- Closes the end of a motor bay in a crawler's chassis and guides a sliding motor carrier, so that the drive chain can be tensioned.
- Datum: motor axis height in the middle of the bay's mouth; x toward the idler, z outward.
- Two walls, 8 thick, at x = ±30, with M4 threads at 17.5 above and below. They reach from -24.3 to +25.7.
- Carrier: 56 x 35 x 8, its corners bevelled to a 26 flat and 23 ends, with its back at z = 0.5 and a 29 mm nose. Its centre travels from x = 0.6 to 4.6.
- Carrier threads: M5 lock screws at ±23 from its centre; an M4 draw screw in its idler end, 7 above the axis.
- The motor's 42 mm rim enters to z = 0.5.
- A belt guide screws on top: M3 at x = ±20, z = 5.
- The chain's inner face runs at z = 14.5 and pulls 1,060 N away from the idler.
- 20 needed yearly.

Chain tension has to change while the bay stays tight, so the block is fixed and only the carrier moves in it. I mill it from 6061-T6, 74 x 50 x 12. That leaves 2.5 mm to the chain.

From the back I cut a pocket 8.5 deep, with 0.15 mm of play round the carrier and 4 mm of extra length. Its bevelled corners leave metal for the four wall screws. The 3.5 mm front that remains has a slotted window for the nose and two slots for the lock screws, which clamp the carrier against it. The draw screw passes through the 4.25 mm end wall on the idler side. A relief 1 mm deep clears the motor's rim.

Counterbores 4.2 deep sink the M4 cap heads below the face, away from the chain. Pocket and slots share one set-up, facing and counterbores need a second, and the holes in the edges are drilled in a jig.

Both M3 holes are 7.5 deep at full diameter, with 6.5 of thread, which takes a bottoming tap. At 8.5 deep, the drill's point in the hole at x = +20 would break 0.25 mm into the pocket, where a burr can catch the carrier. The shorter hole leaves 0.7 mm of metal over the pocket, and the guide's screws enter only 6.

The part in OpenSCAD (millimetres):

```openscad
// Motor block. Closes the motor bay and guides the motor carrier. It stays fixed; the origin is the middle of the bay's mouth.

$fn = 96;
eps = 0.01;

CLEAR_4 = 4.5;
CLEAR_5 = 5.5;
PITCH_3 = 0.5;
TAP_DRILL_3 = 2.5;
GUIDE_THREAD = 6.5;  // for a bottoming tap; three pitches of runout would leave only 0.2 mm over the pocket
GUIDE_RUNOUT = 2;
BELT_BACK = 2;
PULLEY_R = 37.3;
BELT_R = PULLEY_R + BELT_BACK;
FOAM = 40;
AXLE_Z = BELT_R + FOAM;
RUNNER_T = 5;
FLOOR_Z = FOAM + BELT_BACK + RUNNER_T;
FLOOR_T = 8;
FLOOR_TOP = FLOOR_Z + FLOOR_T;
WALL_X = 253;
WALL_Y = 30;
WALL_H = 50;
WALL_TOP = FLOOR_TOP + WALL_H;
BLOCK_T = 12;
BLOCK_W = 74;
BLOCK_SCREW_Z = 17.5;
RECESS_D = 7.5;  // counterbores for M4 cap screws
RECESS = 4.2;
TAKE_UP = 4;  // the motor's travel for the chain, and how far its middle lies toward the idler
TAKE_UP_OFFSET = 2.6;
CARRIER_L = 56;
CARRIER_H = 35;
CARRIER_T = 8;
CARRIER_FLAT = 26;
CARRIER_END = 23;
CARRIER_NOSE_D = 29;
CARRIER_PLAY = 0.15;
CARRIER_GAP = 0.5;
LOCK_SCREW_Y = 23;
DRAW_SCREW_Z = 7;
PROP_BORE = 42.6;
GUIDE_X = 258;
GUIDE_SCREW_Y = 20;

// A hole from the origin along +z, open at its start.
module bore(d, depth) {
    translate([0, 0, -eps]) cylinder(d = d, h = depth + eps);
}

// A blind hole that ends in the drill's point.
module drilled(d, depth) {
    rotate_extrude()
        polygon([[0, -eps], [d / 2, -eps], [d / 2, depth], [0, depth + 0.3 * d]]);
}

// A blind thread, drilled deeper by the runout, in pitches.
module tapped(d, drill, pitch, depth, runout = 3) {
    drilled(drill, depth + runout * pitch);
    bore(d, depth);
}

// An upright prism with round corners.
module slab(width, length, radius, height) {
    linear_extrude(height)
        offset(r = radius)
            square([width - 2 * radius, length - 2 * radius], center = true);
}

module slot(travel, d) {
    hull()
        for (side = [-1, 1])
            translate([side * travel / 2, 0]) circle(d = d);
}

BLOCK_SCREWS = [for (side = [-1, 1], up = [-1, 1]) [side * WALL_Y, up * BLOCK_SCREW_Z]];
LOCK_SLOTS = [for (side = [-1, 1]) [side * LOCK_SCREW_Y + TAKE_UP_OFFSET, 0]];
BLOCK_POCKET = CARRIER_GAP + CARRIER_T;
BLOCK_WINDOW = CARRIER_NOSE_D + 0.6;
BLOCK_RELIEF = CARRIER_GAP + 0.5;
DRAW_SCREW = [BLOCK_W / 2, DRAW_SCREW_Z, CARRIER_GAP + CARRIER_T / 2];

// The motor carrier's outline, or with travel and play that of its pocket.
module carrier_plan(travel = 0, play = 0, middle = 0) {
    flat = (CARRIER_FLAT + travel) / 2;
    end = (CARRIER_L + travel) / 2 + play;
    high = CARRIER_H / 2 + play;
    low = CARRIER_END / 2 + play;
    offset(r = 3.5) offset(delta = -3.5)
        polygon([
            for (side = [1, -1], p = [[flat, -high], [end, -low], [end, low], [flat, high]])
                [middle + side * p[0], side * p[1]]
        ]);
}

top = WALL_TOP - AXLE_Z;

difference() {
    translate([0, top - WALL_H / 2, 0]) slab(BLOCK_W, WALL_H, 3, BLOCK_T);

    translate([0, 0, -eps])
        linear_extrude(BLOCK_POCKET + eps)
            carrier_plan(TAKE_UP, CARRIER_PLAY, TAKE_UP_OFFSET);

    // room for the gearmotor's rim
    translate([TAKE_UP_OFFSET, 0, -eps])
        linear_extrude(BLOCK_RELIEF + eps)
            slot(TAKE_UP, PROP_BORE);

    translate([0, 0, -eps])
        linear_extrude(BLOCK_T + 2 * eps) {
            translate([TAKE_UP_OFFSET, 0]) slot(TAKE_UP, BLOCK_WINDOW);
            for (p = LOCK_SLOTS)
                translate(p) slot(TAKE_UP, CLEAR_5);
        }

    for (p = BLOCK_SCREWS)
        translate([p[0], p[1], 0]) {
            bore(CLEAR_4, BLOCK_T + eps);
            translate([0, 0, BLOCK_T - RECESS]) cylinder(d = RECESS_D, h = RECESS + eps);
        }

    translate(DRAW_SCREW) rotate([0, -90, 0]) bore(CLEAR_4, CARRIER_T);

    for (side = [-1, 1])
        translate([side * GUIDE_SCREW_Y, top, GUIDE_X - WALL_X])
            rotate([90, 0, 0])
                tapped(3, TAP_DRILL_3, PITCH_3, GUIDE_THREAD, GUIDE_RUNOUT);
}
```
